- Covers the open end of a polypropylene valve knob against splashes, and lifts off with a fingernail for rinsing.
- Depths are measured inward from the knob's end face.
- Opening in the knob: 21 mm wide at the face, narrowing to 20.6 mm at 6.5 deep, then back to 21 mm at 7 deep. Its floor is 11 deep.
- The end face is flat out to 22 mm across; beyond that the edge is rounded at 2 mm.
- Inside, spring fingers 10.2 mm across at most reach up to 3 mm deep. The end of a plunger, 5.6 mm across, comes up to 0.5 mm deep and must stay free to turn.
- Carries no torque and no load but its own snap.
- Occasional solvent; 121 °C in the autoclave.
- 5,000 a year.

The cap only has to snap in, keep splashes out and survive the autoclave. I mould it in polypropylene, the knob's own material, so the two expand together and the fit stays.

A skirt 7.5 mm long and 0.8 mm at its thinnest goes into the opening. Its 0.2 mm bead passes the 20.6 mm lip and sits behind it. The strain is about 0.2 / 10.4 = 2%, small enough for the bead to strip out of a plain mould once the core pin has drawn back.

Inside the skirt the cap is hollow right up to the knob's end face. That leaves 0.5 mm over the turning plunger and several millimetres round the fingers.

The head is 1.2 mm thick and 23 mm across. It overhangs the flat end face by 0.5 mm all round, but the knob's rounded edge leaves a gap of only 2 − √(2² − 0.5²) = 0.06 mm under a plain rim, and a nail is about 0.4 mm thick. So the head's underside has a notch 12 mm wide and 0.6 mm high, cut from the rim in to the skirt, and a nail lifts the cap there. That leaves the head 1.2 − 0.6 = 0.6 mm thick over the notch, and the skirt still closes the opening behind it. The grip still needs a trial.

The model, in CadQuery:

```python
"""Knob cap, as it sits in the knob: the knob's end face is at z = KNOB_L, and +z points out of the knob."""

import cadquery as cq

KNOB_L = 32
DRAFT = 0.15  # in mm over a wall's depth
WELL_D, LIP, LIP_H = 21, 0.2, 6.5  # the cap snaps in behind this lip
CAP_D, CAP_T, SKIRT_L, SKIRT_T = 23, 1.2, 7.5, 0.8
NOTCH_W, NOTCH_H = 12, 0.6  # lets a fingernail in under the rim
CAP_SEAT = [(WELL_D / 2, KNOB_L - LIP_H - 0.5), (WELL_D / 2 - LIP, KNOB_L - LIP_H), (WELL_D / 2, KNOB_L)]
CAP_SKIN = [
    (0, KNOB_L - SKIRT_L), (WELL_D / 2 - LIP, KNOB_L - SKIRT_L), *CAP_SEAT,
    (CAP_D / 2, KNOB_L), (CAP_D / 2 - DRAFT, KNOB_L + CAP_T), (0, KNOB_L + CAP_T),  # a fingernail lifts it by this rim, at the notch
]
CAP_ROOM = [
    (0, KNOB_L - SKIRT_L), (WELL_D / 2 - LIP - SKIRT_T, KNOB_L - SKIRT_L),
    (WELL_D / 2 - LIP - SKIRT_T - DRAFT / 2, KNOB_L), (0, KNOB_L),
]

room = (
    cq.Workplane("XZ")
    .polyline(CAP_ROOM).close()
    .revolve(360, (0, 0), (0, 1))
    .faces(">Z").edges().fillet(0.5)
)
notch = (  # from the rim in to the skirt
    cq.Workplane("XY", origin=(-CAP_D / 2, 0, KNOB_L))
    .rect(CAP_D, NOTCH_W).extrude(NOTCH_H)
    .cut(cq.Workplane("XY", origin=(0, 0, KNOB_L)).circle(WELL_D / 2).extrude(NOTCH_H))
)
cap = (
    cq.Workplane("XZ")
    .polyline(CAP_SKIN).close()
    .revolve(360, (0, 0), (0, 1))
    .faces(">Z").edges().fillet(0.8)
    .cut(room)
    .cut(notch)
)

result = cap
```
